Please design the piece that holds two parallel leaf springs apart and also seats a small coil spring between them. One design serves both ends of the leaves, turned half round about the coil spring's middle. There are four in each slit unit, 240 a year.

Take x = 0 midway between the leaves and y = 0 on the coil spring's axis. The leaves are 6 mm wide, with inner faces at x = ±11. They are clamped from y = −25.3 to −13.3 by two M3 screws along x, at y = −16.3 and −22.3, and must flex freely beyond.

The coil spring lies along x, 4 mm outside and 11 mm long, and spans x = −5.5 to +5.5. It pushes with up to 6 N. The two ends shift up to 0.96 mm toward each other and 0.54 mm apart. A floor lies 3.3 mm below the leaves' mid-plane. The unit works in vacuum, near the light path.

Two jobs meet here: a stiff block under the clamp, and an arm that reaches the middle of the free leaves. I mill both as one piece in 6061-T6, 6 mm thick like the leaves, and black-nickel it.

The block is 22 mm across and 12 mm long, with 3.4 mm clearance holes for the screws. From it a finger runs to y = 3.5. Its outer side slopes from x = −11 to −9.5, so the leaf beside it can bow without touching.

The finger's inner face is at x = −2.5, with a pocket 4.3 mm wide and 3 mm deep. The pocket floor therefore lies at −5.5, as the spring needs. Facing fingers stand 5 mm apart and still 4 mm at their closest.

At the root, 6 N × 13.3 mm on a section 8.5 × 6 mm gives about 1 MPa. A 4.5 mm inside radius lets a stock cutter make the corner.

The model, in OpenSCAD:

```openscad
// Spacer. Stands between the leaves at each end; the jaw's spring sits between the fingers of the two.

$fn = 96;

CLEAR = 3.4;  // for the M3 screws that clamp the leaves
JAW_L = 26;
CORNER_R = 3;
STAGE_T = 6;
STAGE_GAP = 0.3;
LEAF_RELIEF = 1.5;
LEAF_CLAMP_L = 12;
SPACER_W = 22;
FINGER_W = 7;
FINGER_END = 3.5;
POCKET_D = 4.3;
POCKET_DEPTH = 3;
LEAF_Y = JAW_L / 2 + STAGE_GAP;
LEAF_END = LEAF_Y + LEAF_CLAMP_L;
LEAF_SCREWS = [LEAF_Y + LEAF_CLAMP_L / 4, LEAF_END - LEAF_CLAMP_L / 4];
FINGER_X = SPACER_W / 2 - LEAF_RELIEF - FINGER_W;
eps = 0.01;


// Runs along -x from the origin
module hole(d, depth) {
    rotate([0, 90, 0])
        translate([0, 0, -depth])
            cylinder(d = d, h = depth + eps);
}

module outline() {
    x = SPACER_W / 2;
    r = 1.5 * CORNER_R;
    // rounds the inner corner at the finger's root
    offset(r = -r) offset(delta = r)
        polygon([
            [-x, -LEAF_END], [x, -LEAF_END], [x, -LEAF_Y], [-FINGER_X, -LEAF_Y], [-FINGER_X, FINGER_END],
            [LEAF_RELIEF - x, FINGER_END], [-x, -LEAF_Y]
        ]);
}

module spacer() {
    difference() {
        linear_extrude(STAGE_T, center = true) outline();
        for (y = LEAF_SCREWS)
            translate([SPACER_W / 2, -y, 0]) hole(CLEAR, SPACER_W + eps);
        translate([-FINGER_X, 0, 0]) hole(POCKET_D, POCKET_DEPTH);
    }
}

spacer();
```
